Long panels stand on edge in a wire washing basket. Each end of the basket needs a wall that stops them from sliding out but lets liquid run through.

Datum: the plane on which the basket stands.

- Panels are 100 to 350 mm tall and stand on floor wires whose tops are at 61 mm.
- The wall is fixed to the inside of three 6.35 mm wire rings, centred at 153, 297 and 441 mm. Their end runs are straight over 297 mm. A fourth ring, centred at 585 mm, crosses above the wall.
- Below 50 mm the basket's wires slope inward, so the wall must stay above that.
- The operator loads over this wall, so it should be no taller than it needs to be.
- A panel may be pushed against it with 100 N.
- Hot washing liquid. Two to a basket, ten a year.

Draining and stopping panels at once suggests a slotted sheet. It is laser-cut from 1.5 mm stainless 304, 290 mm wide to lie on the rings' straight runs, and 415 mm tall. With its lower edge at 58 mm it clears the sloping wires, and its top stands 412 mm above the floor wires, over the tallest panel.

Three rows of eight upright slots open about a quarter of the sheet. Each is 15 x 86 mm, so a 100 mm panel cannot slip through endways.

The rows are placed for the welds. The middle ring falls on the 22 mm band between two rows, and the upper ring on the plain 76 mm border at the top. The lowest ring crosses the slots and is welded to the 14 mm bars between them. Corners are rounded to 4 mm for the hands.

The part in build123d (millimetres):

```python
"""Low comb."""

from build123d import *

T15 = 1.52
COMB_W, COMB_H, LOW_COMB_H = 290, 530, 415
CUT = Mode.SUBTRACT


def make_tall_comb(height=COMB_H):
    """The slotted end of a basket, which stops the panels from sliding out.

    y points up from the lower edge, which is 58 above the plane on which the basket stands.
    """
    slot = (height - 90) / 3
    with BuildPart() as comb:
        with BuildSketch():
            with Locations((0, height / 2)):
                RectangleRounded(COMB_W, height, 4)
            with Locations((0, height / 2 - 20)):
                with GridLocations(29, slot, 8, 3):
                    SlotOverall(slot - 22, 15, rotation=90, mode=CUT)
        extrude(amount=T15)
    return comb.part


def make_low_comb():
    return make_tall_comb(LOW_COMB_H)


result = make_low_comb(*())
```
